Keeps standing ampoules in the pockets of a star wheel between the infeed and the heating station. Heights are from the table, angles round the wheel's axis.

- Ampoules: body 10.75 mm, centres on a 70 mm radius, feet at 13, straight sides up to 47.
- Wheel discs: radius 77.5 at heights 14 to 17, radius 77 at 36 to 40.
- The infeed's wall ends at 192.5 degrees with its inner face at radius 75.8; the guide carries on from there.
- A rubber roller, 60 mm across, turns about a point 104 mm from the axis at 270 degrees.
- A light sensor looks inward at 210 degrees, height 24.
- Two upright feet with 3.4 mm holes at height 25 stand behind the guide at 228 and 247 degrees.
- Glass slides along it; a jam presses with up to 45 N. Spills occur. 20 a year.

An ampoule must find no gap to slip through, so the guide reaches in between the two discs. It is a strip 15 mm high, from 18 to 33, which clears the lower disc by 1 mm and the upper by 3.

The inner radius of 75.8 continues the infeed's wall and leaves 0.4 mm outside a centred ampoule. The arc runs from 193 to 257 degrees, where its end stands 2.5 mm short of the roller.

I use 3 mm 304 sheet, cut by laser and rolled. It stands up to spills, and it is thick enough to sink M3 countersunk heads 1.7 mm deep from the track's side, so no screw catches the glass. A 5.5 mm hole at 210 degrees lets the sensor see the ampoule. The edges are deburred.

The model, in build123d:

```python
"""Outer guide. Heights are from the table; the arc is drawn from 0 degrees, which stands at 193 degrees round the wheel."""

import math
from build123d import *

PITCH_R = 70
FILL_ANGLE = 210
TRACK_W, GUIDE_T, GUIDE_LOW, GUIDE_TOP = 11.6, 3, 18, 33
GUIDE_R, GUIDE_FROM, GUIDE_TO = PITCH_R + TRACK_W / 2, 193, 257
GUIDE_FEET = (228, 247)
FOOT_TOP_SCREW = 25
SENSOR_T = 8
EYE_Z = 20
CLEAR = {3: 3.4, 4: 4.5, 5: 5.5, 6: 6.6, 8: 9, 10: 11}
DOWN = (Align.CENTER, Align.CENTER, Align.MAX)
CUT = Mode.SUBTRACT


def polar(r, angle, x=0, y=0):
    return x + r * math.cos(math.radians(angle)), y + r * math.sin(math.radians(angle))


def section(corners):
    """A half section through the Z axis from (radius, z) corners."""
    with BuildSketch(Plane.XZ) as half:
        with BuildLine():
            Polyline(*corners, close=True)
        make_face()
    return half.sketch


def holes(spots, out, d, depth, lead=0, point=False):
    """Holes that enter at the spots, in a face that looks along out."""
    with Locations(*[Plane(spot, z_dir=out) for spot in spots]):
        Cylinder(d / 2, depth, align=DOWN, mode=CUT)
        if lead:
            Cone(d / 2, d / 2 + lead, lead, align=DOWN, mode=CUT)
        if point:
            with Locations((0, 0, -depth)):
                Cone(0, d / 2, 0.3 * d, align=DOWN, mode=CUT)


with BuildPart() as guide:
    low, out = GUIDE_LOW, GUIDE_R + GUIDE_T
    revolve(section([(GUIDE_R, low), (out, low), (out, GUIDE_TOP), (GUIDE_R, GUIDE_TOP)]), Axis.Z, GUIDE_TO - GUIDE_FROM)
    holes([(*polar(out + 0.5, FILL_ANGLE - GUIDE_FROM), EYE_Z + SENSOR_T / 2)], Vector(*polar(1, FILL_ANGLE - GUIDE_FROM)), 5.5, GUIDE_T + 1)
    for angle in GUIDE_FEET:  # countersunk from the track's side
        holes([(*polar(GUIDE_R - 0.3, angle - GUIDE_FROM), FOOT_TOP_SCREW)], -Vector(*polar(1, angle - GUIDE_FROM)), CLEAR[3], GUIDE_T + 1, lead=1.96)

result = guide.part
```
